- Ties a leg of a folding rule to the fixed tail of its centre joint, and stops that joint when straight. A second plate on the leg's other face shares the work.
- Measured from the centre pivot, x along the leg, y toward its outer edge at 17.5.
- A round head of R9, in the same plane, turns 180° about the pivot. Its square shoulder meets this plate at x = 0, outside the head, with 56 N.
- The leg's recess is 0.82 mm deep, 0.02 of it for varnish, and covers x = 0 to 28, y = 0 to 17.5.
- Rivets of 1.5 mm, with flush 2.1 mm 90° heads: into the leg at (15, 10.5), (24, 10.5), (24, 3.5); into the tail at (11.33, 5.04), (5.04, 11.33).
- Inch eighths continue over the outer face, read at y = 17.5; x = 0 is 500 mm from zero, and readings rise with x.
- 20,000 needed yearly.

The turning head decides the outline: a 28 x 17.5 mm plate with an R9.3 hollow at the pivot corner, which leaves 0.3 mm round the head. What remains of the end at x = 0 is the stop. After the 0.5 mm corner radii it is about 7 mm long, so 56 N on 0.8 mm sheet is 10 MPa.

Hard C260 brass is used because users will force the joint past straight, which loads the narrow part beside the hollow. The 0.8 mm thickness fits the recess with room for varnish.

One die pierces, countersinks and blanks it. The five countersinks are 0.3 mm deep, which leaves 0.5 mm of straight hole.

The inch lines are then engraved 0.2 mm deep, with a 0.15 mm gauge line 3.8 mm from the outer edge where the eighths end.

The model, in CadQuery:

```python
"""Lower hollow plate.

The origin is at mid-thickness, 8.75 mm from the pivot toward the outer edge.
Here y runs away from the outer edge, and the outer face is down.
"""

from math import cos, radians, sin, sqrt
import cadquery as cq

LEG = 250
WIDTH = 17.5
GAUGE = 3.8  # the long line on which the eighths end
PITCH = 25.4 / 8
DIVISIONS = 36 * 8
LINES = {1: GAUGE, 2: 5, 4: 8, 8: WIDTH}
DEPTH = 0.2
GAUGE_DEPTH = 0.15
LINE_MARGIN = 0.5  # no line lies nearer than this to a seam
HEAD_R = 9
WING = 28
WING_T = 0.8  # hard strip
WING_CORNER = 0.5
HEAD_PLAY = 0.3
TAIL_RIVET_R, TAIL_RIVET_ANGLES = 12.4, (24, 66)
TAIL_RIVETS = [(TAIL_RIVET_R * cos(radians(a)), TAIL_RIVET_R * sin(radians(a))) for a in TAIL_RIVET_ANGLES]
WING_RIVETS = [(15, 10.5), (24, 10.5), (24, 3.5)]
RIVET_HOLE, RIVET_HEAD = 1.5, 2.1  # the rivet swells to fill its holes


def from_pivot(places):
    """Places measured from the centre pivot, in the coordinates of this plate."""
    return [(x, WIDTH / 2 - y) for x, y in places]


def ticks(start, end):
    """(x, length) of each line of the scale between two seams of the leg."""
    lines = [(k * PITCH - 2 * LEG, max(size for n, size in LINES.items() if k % n == 0))
             for k in range(DIVISIONS + 1)]
    return [line for line in lines if start + LINE_MARGIN < line[0] < end - LINE_MARGIN]


def groove(workplane, at, depth, length):
    """What the engraver takes from the lower face for one line."""
    z, half = -WING_T / 2, depth * sqrt(3) / 2
    return (
        workplane
        .polyline([(at - half, z - depth / 2), (at + half, z - depth / 2), (at, z + depth)])
        .close()
        .extrude(length)
    )


# The plate is hollowed to clear the round head
hollow_r = HEAD_R + HEAD_PLAY
part = (
    cq.Workplane("XY", origin=(0, 0, -WING_T / 2))
    .moveTo(0, -WIDTH / 2)
    .lineTo(WING, -WIDTH / 2)
    .lineTo(WING, WIDTH / 2)
    .lineTo(hollow_r, WIDTH / 2)
    .threePointArc(
        (hollow_r * cos(radians(45)), WIDTH / 2 - hollow_r * sin(radians(45))),
        (0, WIDTH / 2 - hollow_r),
    )
    .close()
    .extrude(WING_T)
    .edges("|Z")
    .fillet(WING_CORNER)
)

# Rivet holes, countersunk from below; this workplane has its x along Y and its y along X
part = (
    part.copyWorkplane(cq.Workplane("YX", origin=(0, 0, -WING_T / 2)))
    .pushPoints([(y, x) for x, y in from_pivot(WING_RIVETS + TAIL_RIVETS)])
    .cskHole(RIVET_HOLE, RIVET_HEAD, 90)
)

for x, length in ticks(0, WING):
    part = part.cut(groove(cq.Workplane("XZ", origin=(0, -WIDTH / 2, 0)), x, DEPTH, -length))
part = part.cut(groove(cq.Workplane("YZ"), GAUGE - WIDTH / 2, GAUGE_DEPTH, WING))

result = part
```
